Behind each lower side of a parcel vehicle stands a backing piece that carries a hollow plastic frame, on which the outer side panels are then bonded. Heights are from the ground and lengths from the vehicle's middle: the frame is an upside-down U whose foot ends at ±800 mm, 160 and 580 high, with 35 mm top corners and inner edges at ±739 and 512, and a 4 mm bead of elastic adhesive runs round its edge. Four M6 screws come from the chassis at ±715, 539 high, and ±781, 236 high; tyres rise to 473 between 230 and 670. People lean on the side, and it is rained on.

A flat plate is enough, because the plastic frame bonded to it gives the depth. I cut it by laser from 1.21 mm 5052, which weighs about 0.5 kg and needs no tool.

The outer edge follows the frame's foot. The inner edge lies at 733 and 506 mm, 6 mm past the frame's, so the bead has a full landing there even if the frame sits a little off. The tyres still have 33 mm of air below the bar at full bump.

That leaves two legs 67 mm wide and a top bar 74 mm high. Each side has two 8.7 mm holes for M6 clinch nuts, one in the leg and one in the bar: once the side is bonded up, nobody can hold a loose nut behind it. The outermost hole keeps 14 mm to the edge.

At 1.6 m the plate is handled by its edges, so they are brushed to break them by 0.25 mm before powder coating.

The model, in build123d:

```python
"""Chassis cheek."""

import math
from build123d import *

WIDTH = 835
FRONT, REAR = ENDS = (-1, 1)
SKIN = 1.21
CLINCH_HOLE = 8.7  # M6
EDGE_BREAK = 0.25  # cut edges that hands meet are brushed, on pieces too large for the tumbler
SHELL_Y = 800  # half length over the green frames
SKIN_Y = 795  # half length over the black skins
CORE_X = 358  # half width of the black skins
FACE_X = WIDTH / 2 - SKIN  # inner face of the white panels, over the green frames and their bond
BOND = 2
FRAME_X = CORE_X + SKIN + BOND
FRAME_DEPTH = FACE_X - BOND - FRAME_X
FORMED_R = 5.5
FORMED_DRAFT = 3
LAP = 14
WAIST_Z = 580
PANEL_Y = 756
CHEEK_RIM = 20  # the cheek reaches this far behind the white side panels, plus 2.8 for the frame's draft
SILL_Z = 160
SKIRT_Z = 529
CHASSIS_CORNER = 35
BUMPER_Z = 211
TUBE = 25.4
DECK_Z = 577
END_Y = 715
BEAM_Y = SKIN_Y - SKIN - TUBE / 2


def mirrored(half):
    """A half outline (x, y[, radius]) followed by its mirror across x = 0."""
    return [*half, *((-p[0], *p[1:]) for p in reversed(half))]


def outline(points):
    """A face through the corners (x, y), or (x, y, radius) where one is rounded."""
    spots, runs = [Vector(p[0], p[1]) for p in points], []
    for k, point in enumerate(points):
        here, radius = spots[k], point[2] if len(point) > 2 else 0
        back, on = (spots[k - 1] - here).normalized(), (spots[(k + 1) % len(spots)] - here).normalized()
        half = math.radians(back.get_angle(on)) / 2
        reach = radius / math.tan(half) if radius else 0
        runs.append((here + back * reach, here + (back + on).normalized() * (radius / math.sin(half) - radius) if radius else None, here + on * reach))
    edges = []
    for (start, crown, end), following in zip(runs, runs[1:] + runs[:1]):
        if crown is not None:
            edges.append(Edge.make_three_point_arc(start, crown, end))
        if (following[0] - end).length > 1e-6:
            edges.append(Edge.make_line(end, following[0]))
    face = Face(Wire(edges))
    return face if face.normal_at().Z > 0 else -face


def cut_edges(panel):
    """Both edges of each cut in a sheet. Round holes, which fasteners and fittings fill, are left out."""
    sides = {}
    for face in panel.faces():
        for edge in face.edges():
            sides.setdefault(edge, []).append(face)
    smooth = {edge for edge, faces in sides.items() if faces[0].normal_at(edge @ 0.5).dot(faces[-1].normal_at(edge @ 0.5)) > 0.999}
    skins = list(panel.faces().sort_by(SortBy.AREA)[-2:])
    for face in skins:  # on round the bends
        skins += {other for edge in face.edges() if edge in smooth for other in sides[edge]} - set(skins)
    return [edge for edge, faces in sides.items() if edge not in smooth and not edge.is_closed and any(face in skins for face in faces)]


def chassis_plan(e, inside=LAP):
    """Outline of a lower green frame; y is the height above the floor."""
    r, taper = FORMED_R + 4, FRAME_DEPTH * math.tan(math.radians(FORMED_DRAFT))
    leg, brow = PANEL_Y - inside - taper, SKIRT_Z - inside - taper
    return outline(mirrored([(leg + e, brow + e, r + e), (leg + e, SILL_Z + e, r - e), (SHELL_Y - e, SILL_Z + e, r - e), (SHELL_Y - e, WAIST_Z - e, CHASSIS_CORNER - e)]))


CHEEK_SCREWS = [(end * y, z) for end in ENDS for y, z in ((END_Y, DECK_Z - 1.5 * TUBE), (BEAM_Y, BUMPER_Z + TUBE))]


def chassis_cheek_blank():
    """Closes the back of a lower green frame and carries it."""
    with BuildPart() as cheek:
        extrude(chassis_plan(0, CHEEK_RIM), SKIN)
        with Locations(CHEEK_SCREWS):
            Hole(CLINCH_HOLE / 2)
    return cheek.part


blank = chassis_cheek_blank()

with BuildPart() as panel:
    add(blank)
    chamfer(cut_edges(panel.part), EDGE_BREAK)

result = panel.part
```
